Each finger of a toy gripper hangs on a bracket in two halves, which comes off the hand as a unit. Design the upper half; 200,000 a year.

Datum: x forward from the plane of the finger's two pivots, y outward from the hand's axis, z up from the middle plane.

Two finger links, 8 mm thick with 3.15 mm bores, swing about (0, 26.5) and (0, 35). The lower half has 2.4 mm press sockets there, starting at z = −4.15, and a third at (−8.6, 24) starting at z = 0.

The hand's side face is at y = 19.5. A lug centred on x = 0 stands out from it to y = 22.8. It is 11.8 mm wide at z = 4.8, narrows upward by 1° a side, and must locate the bracket along x.

On top, also centred on x = 0, sits a latch, 6 mm wide. Its cross pin, 2.2 mm in diameter and 12.4 mm long, lies along x at y 30.75, z 10.5, and turns 30°. The latch's body needs room down to z = 8.7, from the hand to y = 36.5. A child presses it in from above.

Gripping loads each pivot with about 10 N.

The bracket is a shallow ABS box, open downward, with 1.4 mm over the top and 1.3 mm walls. Its rim is at z = 4.8, which leaves the links free to swing.

I mould the pivots on as 3 mm pins, which saves four loose pins in each gripper. Each crosses the 8.3 mm gap and ends in a hexagonal peg that is pressed into the lower half, so both ends are held. At 10 N a pin sees only about 4 MPa. A third peg at (−8.6, 24) keeps the halves square.

A notch 12.2 mm wide fits over the hand's lug with 0.2 mm each side at the rim, and a little more above it.

The latch lies in a channel 6.4 mm wide, with its floor at z = 8.7. Beside the channel two bearings, open upward, take the cross pin. Their lips stand only 0.08 mm over it, because they are solid and hardly spring; the pin goes in one end after the other. All else draws up or down, but with floor and lips one above the other these bearings would not: their steel is 2.4 mm across, and would have to tear out through a mouth of 2.04 mm. So each bearing, 3.2 mm long, is divided between the mould's halves: the 1.6 mm next to the channel has the floor and opens upward at the full 2.4 mm and a little more, and the outer 1.6 mm has the lips and is open below. Where the two steels pass each other their faces lean 3°, so that they close without rubbing. The mould needs no slides.

The model, in CadQuery:

```python
"""Top bracket. x is 74 mm more here than in the brief: the finger's two pivots lie at x = 74. y and z are the brief's."""

from math import acos, atan, atan2, copysign, cos, degrees, hypot, pi, radians, sin, sqrt, tan
import cadquery as cq

DRAFT, FINE = tan(radians(1)), tan(radians(0.6))  # walls; ribs, bosses and deep cores
PLAY = 0.2  # on the diameter of a running fit
CRUSH = 0.25  # pressed pegs are polygons in round holes; their corners stand so much over on the diameter, and crush
PEG, PEG_LENGTH = 2.4, 2.9  # short enough to go without draft
SIDES = (1, -1)
HUB_SIDE = 19.5
LINK_PIVOT = (74, 35)
CRANK_PIVOT = (74, 26.5)
FINGER_PIN = 3
LINK_THICK = 4
BRACKET_IN, BRACKET_OUT, BRACKET_PEG = 4.8, 12, (65.4, 24)
FLIP_PIVOT = (30.75, 10.5)
FLIP_PIN = 2.2
FLIP_PIN_HALF = 6.2
FLIP_HALF = 3
FLIP_FLOOR = 8.7
FLIP_THROAT = 0.08


def outline(points):
    return cq.Wire.makePolygon([cq.Vector(px, py, 0) for px, py in points], close=True)


def rect(x0, y0, x1, y1):
    return outline([(x0, y0), (x1, y0), (x1, y1), (x0, y1)])


def rounded(wire, at, r):
    """The outline with a fillet at one corner."""
    corner = min(wire.Vertices(), key=lambda v: (v.Center() - cq.Vector(*at, 0)).Length)
    return wire.fillet2D(r, [corner])


def tapered(wire, z0, z1, inset, slope):
    """The outline, moved inward by inset at z0, narrowing toward z1."""
    start = wire.offset2D(-inset)[0] if inset else wire
    return (
        cq.Workplane("XY")
        .newObject([start.translate(cq.Vector(0, 0, z0))])
        .toPending()
        .extrude(z1 - z0, taper=degrees(atan(slope)))
    )


def drafted(wire, z0, z1, edge=0, inset=0, slope=DRAFT):
    """The outline at z0, narrowing toward z1, where its edge is chamfered."""
    rim = z1 - copysign(edge, z1 - z0)
    solid = tapered(wire, z0, rim, inset, slope)
    if edge:
        solid = solid.union(tapered(wire, rim, z1, inset + slope * abs(rim - z0), 1))
    return solid


def drafted_disc(at, d, z0, z1, slope=DRAFT):
    """A round boss or hollow, d wide at z0 and narrowing toward z1."""
    height = abs(z1 - z0)
    return cq.Solid.makeCone(
        d / 2, d / 2 - slope * height, height, cq.Vector(*at, z0), cq.Vector(0, 0, copysign(1, z1 - z0))
    )


def crush_peg(at, z0):
    """A peg that points down from z0 and is pressed into a hole of diameter PEG."""
    return (
        cq.Workplane(cq.Plane(origin=(*at, z0), xDir=(0, 1, 0), normal=(0, 0, -1)))
        .polygon(6, PEG + CRUSH)
        .extrude(PEG_LENGTH)
        .faces("<Z")
        .edges()
        .chamfer(0.3)
    )


near, notch, x, y = HUB_SIDE + 0.1, HUB_SIDE + 3.4, LINK_PIVOT[0], FLIP_PIVOT[0]
block = outline([(60.5, near), (86, near), (86, 39.5), (68.5, 40.5)])
block = rounded(rounded(block, (86, 39.5), 7), (68.5, 40.5), 6)


def notched(z1, edge, inset=0):
    """The block from BRACKET_IN to z1, less the notch in its near side, which widens as the block narrows."""
    rim = z1 - edge
    far = inset + DRAFT * (rim - BRACKET_IN)

    def gap(grow):
        return rect(67.9 - grow, near - 5, 80.1 + grow, notch + grow)

    return (
        drafted(block, BRACKET_IN, z1, edge, inset)
        .cut(drafted(gap(far + edge), z1, rim, slope=1))
        .cut(drafted(gap(far), rim, BRACKET_IN))
    )


half = notched(BRACKET_OUT, 1.2).cut(notched(BRACKET_OUT - 1.4, 0.5, 1.3))

# the latch's channel, and the snap bearings of its cross pin
channel = rect(x - FLIP_HALF - 1.5, notch + 0.8, x + FLIP_HALF + 1.5, y + 8.3)
channel = rounded(channel, (x - FLIP_HALF - 1.5, y + 8.3), 2)
half = half.union(drafted(channel, BRACKET_OUT - 1.2, FLIP_FLOOR - 1.3))
half = half.union(
    drafted(
        rect(x - FLIP_PIN_HALF - 1.3, y - 2.5, x + FLIP_PIN_HALF + 1.3, y + 2.5),
        BRACKET_OUT - 1.2,
        FLIP_FLOOR - 0.6,
    )
)
half = half.cut(
    drafted(rect(x - FLIP_HALF - 0.2, notch - 1, x + FLIP_HALF + 0.2, y + 6.4), BRACKET_OUT, FLIP_FLOOR)
)

# each bearing is divided between the mould's halves: next to the channel it has its floor and opens upward, farther out it has its lips and is open below
z, r, end = FLIP_PIVOT[1], (FLIP_PIN + PLAY) / 2, FLIP_PIN_HALF + 0.2
throat, length = FLIP_PIN / 2 - FLIP_THROAT, 1.8
lip = z + sqrt(r * r - throat * throat) + 0.15
mouth = throat + 0.2 * length
inner = drafted(
    rect(x - FLIP_HALF - 1.9, y - 2, x + FLIP_HALF + 1.9, y + 2),
    BRACKET_OUT + 1,
    FLIP_FLOOR - 2,
    slope=3 * DRAFT,
)  # the two steels meet on its leaning ends

# the keyhole without its lips
touch = atan2(length, mouth) - acos(r / hypot(length, mouth))
keyhole = (
    cq.Workplane("YZ", origin=(x - FLIP_HALF - 2, 0, 0))
    .moveTo(y - r * cos(touch), z + r * sin(touch))
    .threePointArc((y, z - r), (y + r * cos(touch), z + r * sin(touch)))
    .lineTo(y + mouth, z + length)
    .lineTo(y - mouth, z + length)
    .close()
    .extrude(2 * (FLIP_HALF + 2))
)
half = half.cut(keyhole.intersect(inner))

under = [
    (y - r - 0.1, FLIP_FLOOR - 1),
    (y + r + 0.1, FLIP_FLOOR - 1),
    (y + r + 0.05, z),
    (y + throat, lip),
    (y - throat, lip),
    (y - r - 0.05, z),
]
for s in SIDES:
    half = half.cut(
        cq.Workplane("YZ", origin=(x + s * (FLIP_HALF + 1), 0, 0))
        .polyline(under)
        .close()
        .extrude(s * (end - FLIP_HALF - 1))
        .cut(inner)
    )

# the mouth above the lips
half = half.cut(
    cq.Workplane("YZ", origin=(x - end, 0, 0))
    .polyline([(y + throat, lip), (y + mouth, z + length), (y - mouth, z + length), (y - throat, lip)])
    .close()
    .extrude(2 * end)
)

# moulded-on pivots, each with a peg at its end that is pressed into the other half
for at in (LINK_PIVOT, CRANK_PIVOT):
    half = (
        half.union(drafted_disc(at, FINGER_PIN + 2.2, FLIP_FLOOR - 1, LINK_THICK + 0.15))
        .union(drafted_disc(at, FINGER_PIN + 0.06, LINK_THICK + 0.15, -LINK_THICK - 0.15, FINE))
        .union(crush_peg(at, -LINK_THICK - 0.15))
        .cut(drafted_disc(at, 2, FLIP_FLOOR, LINK_THICK + 1.6))
    )

# a boss with the peg that holds two halves together
root = BRACKET_OUT - 1
half = half.union(drafted_disc(BRACKET_PEG, PEG + 2 * 0.6 + 2 * FINE * root, root, 0, FINE)).union(
    crush_peg(BRACKET_PEG, 0)
)

result = half
```
